An adjustable throttle is fitted into the side of a small air cylinder as a cartridge. This part carries the needle. Depths are from the body's side face.
- The body has a smooth 4.1 mm seat down to 1 mm, with a 4.3 mm mouth, then an M4 × 0.35 thread to 5.95 mm.
- Seal to that seat with a 3.2 × 0.5 mm O-ring.
- The needle has an M2.5 × 0.35 stem and a 2.75 mm collar with a 1.8 × 0.6 mm O-ring on a 1.8 mm floor. Fully open, the collar's top stands at 2.1 mm and its ring at 2.8 to 3.6 mm. It travels 1.05 mm inward.
- The needle must never blow or screw out.
- A lock nut, 4 mm across flats, jams on the outer face, at most 1.7 mm above the body.
- Pressure reaches 1.05 MPa. Spanner tightening is 0.2 N m.

To keep the needle captive, it goes in from the inner end. Its 2.75 mm collar runs in a 2.8 mm gland and can't follow the stem through the M2.5 thread. The gland is 3.3 mm deep, so its floor stops the collar at 2.1 mm, the open position. There the ring's 0.6 mm cord is squeezed to 0.5 mm, and a tapered mouth leads it in.

Walls decide the thread. Round the gland, M4 × 0.35 leaves about 0.4 mm under its root; the coarse 0.7 mm pitch would leave under 0.2 mm.

A 3.3 mm groove under the head holds the outer O-ring against the body's seat with 20% squeeze. The hexagon is 4.5 mm across flats, which just covers the 4.3 mm mouth, and 1.7 mm high.

I turn it from hexagon brass bar, so the flats need no milling. Both threads and the gland come from one chucking and share an axis. Nickel plating finishes it.

The part in CadQuery (millimetres):

```python
"""Needle housing."""

from math import cos, radians, tan
import cadquery as cq

VALVE_THREAD = 4
NEEDLE_THREAD = 2.5
LEAD_IN = 0.3  # chamfer on the shank's inner end
HOUSING_AF = 4.5
HOUSING_HEX_H = 1.7
HOUSING_FOOT_D = 4.7
HOUSING_SHANK_L, HOUSING_RELIEF_D, HOUSING_RELIEF_W = 5.4, 3.3, 1.1  # the relief is the O-ring's groove
GLAND_D, GLAND_DEPTH, GLAND_MOUTH, GLAND_LEAD_ANGLE = 2.8, 3.3, 3, 40
HEX_BEVEL, HEX_LAND, NEEDLE_MOUTH = 30, 0.05, 2.7


def half_section(points, plane="XZ"):
    """The sketch of a round piece, from (radius, z) corners."""
    return cq.Workplane(plane).polyline(points).close()


def chamfered_hole(places, d, mouth, depth):
    """A thread or reamed seat with a 90 degree lead-in, at each current place."""
    return places.cskHole(d, mouth, 90, depth)


def hexagon(af, height, foot_d):
    """A hexagon on z = 0, its corners turned off at both ends; it stands on a face of foot_d."""
    drop = af / 4 * tan(radians(HEX_BEVEL))
    flat, past = af / 2 - HEX_LAND, 3 * af / 4 - HEX_LAND
    foot = [(foot_d / 2, 0), (past, (past - foot_d / 2) * tan(radians(HEX_BEVEL)))]
    turned = half_section(
        [(0, 0), *foot, (past, height - drop), (flat, height), (0, height)]
    ).revolve(360, (0, 0, 0), (0, 1, 0))
    return cq.Workplane("XY").polygon(6, af / cos(radians(30))).extrude(height).intersect(turned)


shank, relief, end = VALVE_THREAD / 2, HOUSING_RELIEF_D / 2, -HOUSING_SHANK_L

# M4 x 0.35 shank, with a groove under the hexagon
stem = half_section([
    (0, 0), (relief, 0), (relief, -HOUSING_RELIEF_W), (shank, -HOUSING_RELIEF_W),
    (shank, end + LEAD_IN), (shank - LEAD_IN, end), (0, end),
]).revolve(360, (0, 0, 0), (0, 1, 0))

housing = hexagon(HOUSING_AF, HOUSING_HEX_H, HOUSING_FOOT_D).union(stem)
housing = chamfered_hole(
    housing.faces(">Z").workplane(origin=(0, 0, 0)),
    NEEDLE_THREAD, NEEDLE_MOUTH, HOUSING_HEX_H + HOUSING_SHANK_L,
)
# Gland for the needle's O-ring
housing = (
    housing.faces("<Z").workplane(origin=(0, 0, 0))
    .cskHole(GLAND_D, GLAND_MOUTH, GLAND_LEAD_ANGLE, GLAND_DEPTH)
)

result = housing
```
